Needed 300 times a year, this housing closes a servo press's greased gear train and carries three shafts' rear bearings against tooth forces up to 1.3 kN; the rest of the press weighs 41 kg, and the lifting gear takes 50. From the screw's axis (x right, y up, seen from the front), it meets a 114×246 steel plate, bottom edge at −58, with M6 threads at (±45, −46) and (±45, 176) and 6 mm dowels at (−34, −51) and (34, 181). Behind that joint turn gears of 102.6 mm at (0, 0), 21–41 deep, 98 at (0, 62.25), 2–16 deep, its 28 pinion 20–42, 39 at (25.93, 123.49), 1–17 deep, and 35 at (0, 147), 2–16, its 28 end washer and screw to 24; bearings of 62×14, 35×10 and 28×8 start 44, 43 and 18 deep on the first three axes, the largest must float, and the screw's end, with its washer and bolt, reaches 69.

Weight decides the material. The cover's 1.35 million mm³ weigh 3.6 kg in aluminium and 10.6 in steel, which would bring the press to almost 52 kg. I mill it from 6061-T6.

Two rooms follow the gears, 18 and 43 mm deep. Their 53 mm radius clears the largest gear by 1.7 and leaves 4 mm of wall at each side. Joint face, rooms, bearing seats and dowel holes are cut in one set-up, so the shafts line up with the plate. The 62 mm seat is 17 deep for a 14 mm bearing, which can therefore float.

The lower dowel has a round hole. The upper one has a slot, 8×6.02, in line with both, because aluminium outgrows steel over their 242 mm: 242 × 12×10⁻⁶ × 30 K = 0.09 mm. Two M6 jacking threads break the sealed joint. Each gear stage has a port for a grease nipple, and an M10×1 thread in the back takes a breather.

The model, in build123d:

```python
"""Case cover. The gears' housing, with the rear bearing of each shaft. A film of sealant closes the base's joints with it and with the motor.

X and Y start at the screw's axis; Z = 0 on the cover's back, and the joint is at Z = 74.
Names that end in _X are stations from the front face of the base, the 26 mm steel plate, so the joint is at station -26."""

from collections import namedtuple
from math import acos, atan2, cos, degrees, hypot, pi, radians, sin
from build123d import *

EDGE = 0.5
SMALL_EDGE = 0.3
LEAD_IN = 1
SLIP = 0.02
PITCH = {2: 0.4, 2.5: 0.45, 3: 0.5, 4: 0.7, 5: 0.8, 6: 1, 8: 1.25}
CLEAR = {2: 2.4, 2.5: 2.9, 3: 3.4, 4: 4.5, 5: 5.5, 6: 6.6, 8: 9}
COUNTERBORE = {3: 6, 5: 9, 6: 11, 8: 14}
DOWEL_D = 6
DOWEL_HOLE_L = 9
PORT_D = 17
CASE_W, CASE_TOP, CASE_BOTTOM, CASE_R, CASE_L, BASE_T = 114, 188, 58, 12, 100, 26
CASE_PORT_X, CASE_PORT_SUNK = -40, 13
MOTOR_UP = 147
NIPPLE_TAP = 8
COVER_L, COVER_BACK_T, COVER_SINK = CASE_L - BASE_T, 4, 14
COVER_SCREWS = [(side * (CASE_W / 2 - CASE_R), up) for side in (-1, 1) for up in (CASE_R - CASE_BOTTOM, CASE_TOP - CASE_R)]
COVER_DOWELS = [(-34, -51), (34, 181)]  # the cover has a hole for the lower and a slot for the upper
DOWEL_SLOT_L, DOWEL_SLOT_W = 8, DOWEL_D + SLIP
JACK_SCREWS, JACK_TAP = [(-50, -33), (50, 163)], 14  # an M6 screw beside each dowel jacks the cover off
BACK_PORT = (-28, 41)  # the second stage's nipple, over the screw wheel's teeth
FITTING_M = 10
FITTING_PITCH = 1
FITTING_TAP = 9.5
FITTING_CORE = FITTING_M - FITTING_PITCH
BREATHER_PORT, BREATHER_RECESS = (28, 41), 20  # in the back, which is the top with the ram downward
Gear = namedtuple("Gear", "module teeth shift width")
Bearing = namedtuple("Bearing", "bore inner outside width")
PINION, IDLER, WHEEL = Gear(1, 33, 0, 14), Gear(1, 37, 0, 16), Gear(1, 96, 0, 14)  # 310 N across the motor's shaft at rated torque
COUNTER_PINION, SCREW_WHEEL = Gear(1.5, 16, 0.3, 22), Gear(1.5, 67, -0.3, 20)  # 1060 N on the teeth at 30 kN
B6001, B6003, B6007 = Bearing(12, 17.1, 28, 8), Bearing(17, 22.8, 35, 10), Bearing(35, 43.6, 62, 14)
ABUTMENT = 4
RING_RELIEF = 1
IDLER_CENTRES, WHEEL_CENTRES, COUNTER_UP = [a.module * (a.teeth + b.teeth) / 2 for a, b in ((PINION, IDLER), (IDLER, WHEEL), (COUNTER_PINION, SCREW_WHEEL))]
IDLER_SWING = acos((IDLER_CENTRES ** 2 + (MOTOR_UP - COUNTER_UP) ** 2 - WHEEL_CENTRES ** 2) / (2 * IDLER_CENTRES * (MOTOR_UP - COUNTER_UP)))
SCREW_AT, COUNTER_AT, MOTOR_AT = (0, 0), (0, COUNTER_UP), (0, MOTOR_UP)
IDLER_AT = (IDLER_CENTRES * sin(IDLER_SWING), MOTOR_UP - IDLER_CENTRES * cos(IDLER_SWING))
FIRST_FLOOR_X, SECOND_FLOOR_X = -44, -69  # the floors of the two stages' rooms in the cover
WHEEL_ROOM_R, IDLER_ROOM_R, PINION_ROOM_R, COUNTER_ROOM_R, WASHER_ROOM = 53, 22, 20, 24, (32, 7)
TAIL_SEAT_L = 17
TAIL_ROOM_D = 40
DOWN = (Align.CENTER, Align.CENTER, Align.MAX)


def polar(r, angle):
    """A point across the axis, at an angle from the top."""
    return (r * sin(radians(angle)), r * cos(radians(angle)))


COVER_SEATS = [(FIRST_FLOOR_X, IDLER_AT, B6001), (SECOND_FLOOR_X, COUNTER_AT, B6003)]  # station of the mouth, place and bearing


def front(z):
    """A face that looks along +Z."""
    return Plane.XY.offset(z)


def side(angle, height, z=0):
    """A face on the round of a piece: its normal points outward and its x along the axis."""
    return Plane((*polar(height, angle), z), x_dir=(0, 0, 1), z_dir=(*polar(1, angle), 0))


def on(plane, points=((0, 0),)):
    """Mouths of holes in a face."""
    return [plane.location * Pos(*p) for p in points]


def behind(z, points=((0, 0),)):
    """Mouths of holes in a face that looks along -Z."""
    return [Pos(*p, z) * Rot(180, 0, 0) for p in points]


def bore(mouths, d, depth, lead_in=0.0):
    """Flat-bottomed or through holes."""
    with Locations(*mouths):
        Cylinder(d / 2, depth, align=DOWN, mode=Mode.SUBTRACT)
        if lead_in:
            Cone(d / 2, d / 2 + lead_in, lead_in, align=DOWN, mode=Mode.SUBTRACT)


def drill(mouths, d, depth, edge=0.0):
    """Blind holes that end in the drill's point."""
    bore(mouths, d, depth, edge)
    with Locations(*[m * Pos(0, 0, -depth) for m in mouths]):
        Cone(0, d / 2, 0.3 * d, align=DOWN, mode=Mode.SUBTRACT)


def core_drill(m):
    return round(m - PITCH[m] + 0.01, 1)


def fitting_port(mouths, depth):
    """A fine thread at the mouth of a drilled way."""
    drill(mouths, FITTING_CORE, depth)
    bore(mouths, FITTING_M, FITTING_TAP)


def ream(mouths, d, depth):
    """Blind dowel holes, drilled a little deeper than they are reamed."""
    drill(mouths, round(d) - 0.2, depth + 1)
    bore(mouths, d, depth)


def counterbore(mouths, m, sink, depth, edge=0.0):
    bore(mouths, CLEAR[m], depth)
    bore(mouths, COUNTERBORE[m], sink, edge)


def bearing_seat(mouths, size, play=0.0):
    """A blind seat whose floor touches only the outer ring."""
    bore(mouths, size.outside, size.width + play, EDGE)
    bore(mouths, size.outside - ABUTMENT, size.width + RING_RELIEF)


def tangents(circles):
    """The straight spans of a band laid anticlockwise round (x, y, r)."""
    spans = []
    for (x0, y0, r0), (x1, y1, r1) in zip(circles, circles[1:] + circles[:1]):
        a = atan2(y1 - y0, x1 - x0) - acos((r0 - r1) / hypot(x1 - x0, y1 - y0))
        spans.append(((x0 + r0 * cos(a), y0 + r0 * sin(a)), (x1 + r1 * cos(a), y1 + r1 * sin(a)), a))
    return spans


def wraps(circles):
    """The angle through which that band turns on each circle."""
    spans = tangents(circles)
    return [(spans[k][2] - spans[k - 1][2]) % (2 * pi) for k in range(len(circles))]


def band(circles, grow=0.0):
    """The face inside that band."""
    circles = [(x, y, r + grow) for x, y, r in circles]
    spans, edges = tangents(circles), []
    for k, ((x, y, r), wrap) in enumerate(zip(circles, wraps(circles))):
        middle = spans[k - 1][2] + wrap / 2
        edges.append(Edge.make_three_point_arc(spans[k - 1][1], (x + r * cos(middle), y + r * sin(middle)), spans[k][0]))
        edges.append(Edge.make_line(*spans[k][:2]))
    return Face(Wire(edges))


def case_outline():
    with BuildSketch(mode=Mode.PRIVATE) as outline, Locations((0, (CASE_TOP - CASE_BOTTOM) / 2)):
        RectangleRounded(CASE_W, CASE_TOP + CASE_BOTTOM, CASE_R)
    return outline.sketch


def cover_rooms():
    """The outline and the floor's station of each stage's room"""
    screw, wheel = (*SCREW_AT, WHEEL_ROOM_R), (*COUNTER_AT, WHEEL_ROOM_R)
    return [(band([screw, wheel, (*IDLER_AT, IDLER_ROOM_R), (*MOTOR_AT, PINION_ROOM_R), wheel]), FIRST_FLOOR_X),
            (band([screw, (*COUNTER_AT, COUNTER_ROOM_R)]), SECOND_FLOOR_X)]


def dowel_slot():
    """In line with both dowels: its flanks set the cover's angle, and its length takes up their scatter and the aluminium's growth"""
    (x0, y0), (x1, y1) = COVER_DOWELS
    with BuildSketch(front(COVER_L), mode=Mode.PRIVATE) as slot, Locations((x1, y1)):
        SlotOverall(DOWEL_SLOT_L, DOWEL_SLOT_W, rotation=degrees(atan2(y1 - y0, x1 - x0)))
    return slot.sketch


with BuildPart() as cover:
    extrude(case_outline(), COVER_L)
    chamfer(cover.edges().group_by(Axis.Z)[-1], EDGE)
    chamfer(cover.edges().group_by(Axis.Z)[0], LEAD_IN)
    for room, floor in cover_rooms():
        extrude(room.moved(Pos(0, 0, CASE_L + floor)), COVER_L, dir=(0, 0, 1), mode=Mode.SUBTRACT)
    for floor, at, size in COVER_SEATS:
        bearing_seat(on(front(CASE_L + floor), [at]), size)
    deep = CASE_L + SECOND_FLOOR_X
    bore(on(front(deep)), B6007.outside, TAIL_SEAT_L, EDGE)  # the screw's tail bearing floats, so that no thrust passes by the load cell
    bore(on(front(deep)), TAIL_ROOM_D, deep - COVER_BACK_T)
    bore(on(front(CASE_L + FIRST_FLOOR_X), [MOTOR_AT]), *WASHER_ROOM)
    port = on(side(0, CASE_TOP, CASE_L + CASE_PORT_X))
    bore(port, PORT_D, CASE_PORT_SUNK, EDGE)
    bore(port, 6, CASE_TOP - MOTOR_UP)
    bore(behind(0, [BACK_PORT]), PORT_D, CASE_PORT_SUNK, EDGE)
    bore(behind(0, [BACK_PORT]), 6, CASE_PORT_SUNK + NIPPLE_TAP)
    bore(behind(0, [BACK_PORT]), core_drill(6), deep)
    bore(behind(0, [BREATHER_PORT]), BREATHER_RECESS, CASE_PORT_SUNK, EDGE)
    fitting_port(behind(CASE_PORT_SUNK, [BREATHER_PORT]), deep - CASE_PORT_SUNK)
    counterbore(behind(0, COVER_SCREWS), 6, COVER_SINK, COVER_L, SMALL_EDGE)
    bore(behind(0, JACK_SCREWS), 6, COVER_L)
    drill(behind(0, JACK_SCREWS), CLEAR[6], COVER_L - JACK_TAP, SMALL_EDGE)
    ream(on(front(COVER_L), COVER_DOWELS[:1]), DOWEL_D, DOWEL_HOLE_L)
    extrude(dowel_slot(), -DOWEL_HOLE_L, mode=Mode.SUBTRACT)

result = cover.part
```
